Two of these steer an 18 kg battery tray into a rack pack, one on each side, and carry its end stops; that makes 6,000 a year, for dry rooms. From the bay's centre and the case's underside, the tray's sides run at x ±118.45 and may enter 5 mm off line, the case's 1.2 mm floor ends 248.35 mm in front, its side walls stand at x 217.8 inside and are straight up to z 64, and tray parts overhang from z 68. A retainer bears 247.15 mm in front on M4 screws at x 132.5, z 16 and 48, a bezel screw enters there at x 195, z 43.5, a stop wall bears 247.15 mm behind on an M4 screw at x 132.5, z 48, and a 3 g knock puts 265 N forwards into each guide.

Galvanised steel of 1.5 mm, turret punched and folded, makes wall, wings and foot in one piece. The wall stands 1 mm off the tray, and each end flares out by 5 mm at 20 degrees to gather it.

Beyond the flares, wings run across to the case's side and end in riveted tabs, so they brace the floor and give retainer, stop wall and bezel something to screw to. Both wings have the same holes: the front ones take clinch nuts, and a rear one passes the stop wall's screw. One shape therefore serves both sides, turned end for end.

The foot has three rivets. The front one sits 24 mm from the floor's edge and holds that edge up while the tray is drawn over it. The top edge at z 64 stays below the overhanging tray parts and the step in the case's side. The foot's front end, next to the wing that the retainer pulls on, is the first place to yield in a knock, and needs a test.

The model, in CadQuery:

```python
"""Guide. Right wall of the bay; turned end for end it is the left one. Its wings brace the floor against the case's side."""

from math import radians, tan
import cadquery as cq

WIDTH, HEIGHT = 438, 87
LENGTH = 588  # steel body without the bezel
T = 1.2
GUIDE_T = 1.5
HALF, MID_Z = WIDTH / 2, HEIGHT / 2
TAB_FACE = HALF - T
RIVET_D = 3
RIVET_FLOAT = 3.4
CLINCH_M4 = 5.4
CELL_L = 151
CELL_H = 94
PER_ROW = 3
LANE, CELL_PLAY = 45, 0.75  # play on each side: a battery 1.5 mm oversize still goes in
CELL_PITCH = CELL_L + 2 * CELL_PLAY + T
PULL_W = 24
TRAY_END = PER_ROW * CELL_PITCH / 2  # middle of the end walls
PULL_FACE = TRAY_END + PULL_W + T / 2
TRAY_SIDE = LANE / 2 + CELL_H + CELL_PLAY + T / 2
GUIDE_H, GUIDE_PLAY, GUIDE_FLANGE, FLARE, FLARE_ANGLE = 64, 1, 15, 5, 20
GUIDE_RIVET_IN, GUIDE_RIVET_Z, GUIDE_RIVET_PITCH = 9, (14, 52), 224  # the front floor rivets hold up the edge that the tray is drawn over
WALL_SCREW_X = 132.5
WALL_SCREW_Z = (16, 48)
DOCK_GAP = 8  # between the tray's rear wall and the stop wall
GUIDE_X = TRAY_SIDE + (T + GUIDE_T) / 2 + GUIDE_PLAY
RETAINER_Y = LENGTH - T
TRAY_Y = RETAINER_Y - PULL_FACE
STOP_Y = TRAY_Y - TRAY_END - T / 2 - DOCK_GAP
BAY_L = RETAINER_Y - STOP_Y
WELL_PITCH = 390
SIDES = (-1, 1)

TAB_SEATS = [(s * (BAY_L / 2 - GUIDE_RIVET_IN), z) for s in SIDES for z in GUIDE_RIVET_Z]
FOOT_SEATS = [(GUIDE_X + GUIDE_RIVET_IN, i * GUIDE_RIVET_PITCH) for i in (-1, 0, 1)]
WALL_SEATS = [(WALL_SCREW_X, z) for z in WALL_SCREW_Z]
WELL_SEATS = [(WELL_PITCH / 2, MID_Z)]


t = GUIDE_T
end, tab, foot, low = (BAY_L - t) / 2, TAB_FACE - t / 2, T + t / 2, T + 2.5 * t
straight = end - FLARE / tan(radians(FLARE_ANGLE))
front = [(GUIDE_X, straight), (GUIDE_X + FLARE, end), (tab, end)]

# Wall and wings: a folded ring, open between the two tabs
guide = (
    cq.Workplane("XY", origin=(0, 0, low))
    .polyline([(x, -y) for x, y in reversed(front)] + front)
    .close()
    .offset2D(t / 2, "intersection")
    .extrude(GUIDE_H - low)
    .edges("|Z")
    .fillet(2 * t)
    .faces("|Z")
    .shell(-t)
)
gap = cq.Workplane("XY", origin=(tab, 0, 0)).box(2 * t, BAY_L - 2 * GUIDE_FLANGE, 3 * GUIDE_H)
guide = guide.cut(gap)

# Foot, folded in under the wall
back = GUIDE_X - t / 2
flange = (
    cq.Workplane("XZ")
    .moveTo(back, low)
    .lineTo(back, T + 2 * t)
    .tangentArcPoint((2 * t, -2 * t))
    .lineTo(GUIDE_X + GUIDE_FLANGE, T)
    .lineTo(GUIDE_X + GUIDE_FLANGE, T + t)
    .lineTo(back + 2 * t, T + t)
    .tangentArcPoint((-t, t))
    .lineTo(back + t, low)
    .close()
    .extrude(GUIDE_RIVET_PITCH + 2 * RIVET_D, both=True)
)
guide = guide.union(flange)

tab_holes = (
    cq.Workplane("YZ", origin=(tab, 0, 0))
    .pushPoints(TAB_SEATS)
    .circle(RIVET_FLOAT / 2)
    .extrude(t, both=True)
)
foot_holes = (
    cq.Workplane("XY", origin=(0, 0, foot))
    .pushPoints(FOOT_SEATS)
    .circle(RIVET_FLOAT / 2)
    .extrude(t, both=True)
)
# Through both wings: nuts at the front, the stop wall's screws at the rear
wing_holes = (
    cq.Workplane("XZ")
    .pushPoints(WALL_SEATS + WELL_SEATS)
    .circle(CLINCH_M4 / 2)
    .extrude(BAY_L, both=True)
)

result = guide.cut(tab_holes).cut(foot_holes).cut(wing_holes)
```
